This piece closes a flat gearbox and lies against the customer's plate. Datum: the output shaft's axis, y toward the motor's axis at 28.5, seen from the gears; mm.
- Housing rim: R14.5 about the datum, R17 about the motor, R56 flanks, R3.5 lobes at (±15.5, 6.8).
- Its M2 threads: in both lobes and at (−3.5, 41.5).
- Its locating holes, 2.48 wide and 2 deep: (−13.2, 1.0), (4.7, 41.5).
- Customer's M2.5 screws pass at (−15.8, 16.8), (13.2, 1.0).
- Gear pins stand up to 1.5 past the rim and need support: 2.5 wide at (7.9, 31.4); 2.02 at (8.3, 21.2) and (−1.8, 13.1).
- The output bush, 10.06 wide, sits at the datum and pushes sideways with up to 398 N: 212 N from a load of 80 N at the shaft's tip, and 186 N from the output wheel's teeth at a stall.

Only that bush may stand out of the outer face. Grease inside. 100,000 a year.

The piece is flat and full of holes that must keep their pitch, so it is stamped from 1.5 mm DC01, with the holes pierced in one station. The thickness matches the pins' ends.

Loose dowels would be two more parts. Instead, two pegs of 2.43 mm are half-sheared 0.8 mm out of the sheet, which leaves 0.7 mm joined. If one peg takes all 398 N, its shear stress is 398 / 4.64 = 86 MPa; DC01 shears off at about 210 MPa.

The pegs alone set the position. The pin holes are therefore 0.1 mm larger than the pins, or they would fight the pegs over small errors of pitch. The bush's hole is reamed to 10.00 mm, for a 0.06 mm press fit, with a lead-in on the gear side.

Countersinks take M2 heads flush with the outer face. The customer's screws get 2.7 mm clearance holes.

The part in OpenSCAD (millimetres):

```openscad
// Cover. The origin is on the motor's axis, so the brief's datum lies at y = -28.5; z = 0 is the outer face, and the gears are toward +z.

$fn = 96;
eps = 0.01;

function polar(radius, angle, centre = [0, 0]) = centre + radius * [cos(angle), sin(angle)];

function heading(start, end) = atan2(end.y - start.y, end.x - start.x);

// The point at these distances from a and b; side 1 lies left of the line from a to b.
function apex(a, from_a, b, from_b, side) =
    let (span = norm(b - a),
         corner = acos((from_a^2 + span^2 - from_b^2) / (2 * from_a * span)))
    polar(from_a, heading(a, b) + side * corner, a);

function centres(mesh) = mesh[0] * (mesh[1] + mesh[2]) / 2;

PIN_TIGHT = 0.02;
SMALL_LEAD_IN = 0.2;
OFFSET = 28.5;
MOTOR_AT = [0, 0];
OUTPUT_AT = [0, -OFFSET];
// the outline at the rim
REAR_R = 17;
NOSE_R = 14.5;
FLANK_R = 56;
COVER_T = 1.5;
LOBE_R = 3.5;
LOBE_BLEND = 1.5;
LOBES = [for (side = [-1, 1]) [side * 15.5, -21.7]];
MOUNTS = [[-15.8, -11.7], [13.2, -27.5]];  // 33 apart, for the host machine's screws
MOUNT_CLEAR = 2.7;
COVER_SCREWS = [each LOBES, polar(13.5, 105)];  // in the lobes and under the motor
SCREW_D = 2;
SCREW_HEAD_H = 1.2;
SCREW_CLEAR = 2.4;
SCREW_SINK = SCREW_D + 2 * SCREW_HEAD_H;  // takes the whole head
MESH_A = [0.4, 10, 32, 0.4];
MESH_B = [0.4, 12, 39, 0.3];
MESH_C = [0.5, 12, 40, 0.3];
MESH_OUT = [0.6, 11, 33, 0.35];
PIN_C_ANGLE = 98;
PIN_B_RADIUS = 11;
PIN_C = polar(centres(MESH_OUT), PIN_C_ANGLE, OUTPUT_AT);
PIN_B = apex(MOTOR_AT, PIN_B_RADIUS, PIN_C, centres(MESH_C), 1);
PIN_A = apex(MOTOR_AT, centres(MESH_A), PIN_B, centres(MESH_B), 1);
SMALL_PIN_D = 2.5;
PIN_END_D = 2 + PIN_TIGHT;
PINS = [[PIN_A, SMALL_PIN_D], [PIN_B, PIN_END_D], [PIN_C, PIN_END_D]];
PIN_RELIEF = 0.1;  // in the cover's holes, for the pegs' play and both pieces' errors of pitch
PEGS = [[-13.2, -27.5], polar(13.8, 70)];
PEG_HOLE = SMALL_PIN_D - PIN_TIGHT;
PEG_PLAY = 0.05;
PEG_H = 0.8;
BOSS_D = 10;

// Points along an arc, without its last one, where the next arc starts.
function arc(centre, radius, from, to) =
    [for (i = [0 : $fn - 1]) polar(radius, from + (to - from) * i / $fn, centre)];

// The gearbox's outline: two end arcs joined by two flank arcs.
module egg() {
    centre = apex(MOTOR_AT, FLANK_R - REAR_R, OUTPUT_AT, FLANK_R - NOSE_R, -1);
    rear = heading(centre, MOTOR_AT);
    nose = heading(centre, OUTPUT_AT);
    polygon([
        each arc(MOTOR_AT, REAR_R, rear, 180 - rear),
        each arc([-centre.x, centre.y], FLANK_R, 180 - rear, 180 - nose),
        each arc(OUTPUT_AT, NOSE_R, 180 - nose, 360 + nose),
        each arc(centre, FLANK_R, nose, rear)
    ]);
}

module gearbox_outline() {
    offset(r = -LOBE_BLEND) offset(delta = LOBE_BLEND) {
        egg();
        for (at = LOBES)
            translate(at) circle(LOBE_R);
    }
}

// A hole through the cover, down from a 90 degree countersink at z = 0.
module countersunk_hole(d, sink_d) {
    sink_h = (sink_d - d) / 2;
    translate([0, 0, -COVER_T - eps])
        cylinder(d = d, h = COVER_T + 2 * eps);
    translate([0, 0, -sink_h])
        cylinder(d1 = d, d2 = sink_d + 2 * eps, h = sink_h + eps);
}

module cover() {
    difference() {
        union() {
            linear_extrude(COVER_T) gearbox_outline();
            for (at = PEGS)
                translate([at.x, at.y, COVER_T - eps])
                    cylinder(d = PEG_HOLE - PEG_PLAY, h = PEG_H + eps);
        }
        for (at = MOUNTS)
            translate([at.x, at.y, -eps])
                cylinder(d = MOUNT_CLEAR, h = COVER_T + 2 * eps);
        for (hole = [[OUTPUT_AT, BOSS_D], for (pin = PINS) [pin[0], pin[1] + PIN_RELIEF]])
            translate([hole[0].x, hole[0].y, COVER_T])
                countersunk_hole(hole[1], hole[1] + 2 * SMALL_LEAD_IN);
        for (at = COVER_SCREWS)
            translate(at) mirror([0, 0, 1])
                countersunk_hole(SCREW_CLEAR, SCREW_SINK);
        for (at = PEGS)
            translate([at.x, at.y, -eps])
                cylinder(d = PEG_HOLE - PEG_PLAY, h = PEG_H + eps);
    }
}

cover();
```
